Two handles, one on each side, carry a filled benchtop bioreactor. I need the design for one of them.

Measure from the top face of the steel support ring and from the vessel's vertical axis. The handle stands on two flat lands, 107 mm to the side of the axis and 40 mm in front of and behind it. Each land takes a foot up to 10 mm across. An M4 screw comes up through each land and stands 10 mm above it.

The headplate is 198 mm across and its top lies 18 mm above the ring. It is lifted straight up between the handles, so stay at least 3 mm clear of it. Fingers need 25 mm between grip and headplate.

The reactor may weigh 12 kg, which is 60 N upward on each handle. It is steamed at 121 °C and washed with detergent and 70% ethanol. We need 400 a year.

The handle has to carry 60 N, leave room for fingers and let the headplate pass. One 8 mm rod of 304 does this with two bends and no welds, and 304 bears the steam and the washing.

- **Strength:** taken as a beam free at its ends, the grip sees 60 × 80 / 4 = 1,200 N mm. Over a section modulus of 50 mm³ that is 24 MPa.
- **Height:** the centreline runs 52 mm above the ring. The grip's underside is then at 48 mm, 30 mm over the headplate.
- **Clearance:** the grip's inner face is 103 mm from the axis, 4 mm outside the headplate's edge.
- **Bends:** a 10 mm centreline radius leaves 60 mm of straight grip. The outer fibre stretches by 4/10 = 40%, so the rod must be annealed.
- **Feet:** each end is tapped M4, 12 mm deep, for the 10 mm of screw. That leaves 2 mm of steel round the thread.

The model, in OpenSCAD:

```openscad
// Handle. z = 0 is the top face of the support ring; x = 0 is the handle's
// own centre plane, which stands 107 mm to the side of the vessel's axis.

$fn = 96;

HANDLE_Y = 40;
HANDLE_H = 52;
HANDLE_D = 8;
HANDLE_BEND = 10;
HANDLE_TAP = 4;
HANDLE_TAP_L = 12;

eps = 0.01;

// Round rod along the handle's path: two legs, two bends and the grip.
module rod(d) {
    leg = HANDLE_H - HANDLE_BEND;
    grip = 2 * (HANDLE_Y - HANDLE_BEND);

    for (side = [0, 1]) mirror([0, side, 0]) {
        translate([0, HANDLE_Y, 0])
            cylinder(d = d, h = leg + eps);
        translate([0, HANDLE_Y - HANDLE_BEND, leg])
            rotate([90, 0, 90])
                rotate_extrude(angle = 90)
                    translate([HANDLE_BEND, 0])
                        circle(d = d);
    }
    translate([0, 0, HANDLE_H])
        rotate([90, 0, 0])
            cylinder(d = d, h = grip + 2 * eps, center = true);
}

// Blind tapped hole, entering upward from z = 0.
module tapped(d, pitch, length) {
    core = (d - pitch) / 2;
    depth = length + 3 * pitch;
    rotate_extrude()
        polygon([
            [0, -eps], [d / 2, -eps], [d / 2, length],
            [core, length], [core, depth], [0, depth + 0.6 * core]
        ]);
}

difference() {
    rod(HANDLE_D);
    for (y = [-HANDLE_Y, HANDLE_Y])
        translate([0, y, 0])
            tapped(HANDLE_TAP, 0.7, HANDLE_TAP_L);
}
```
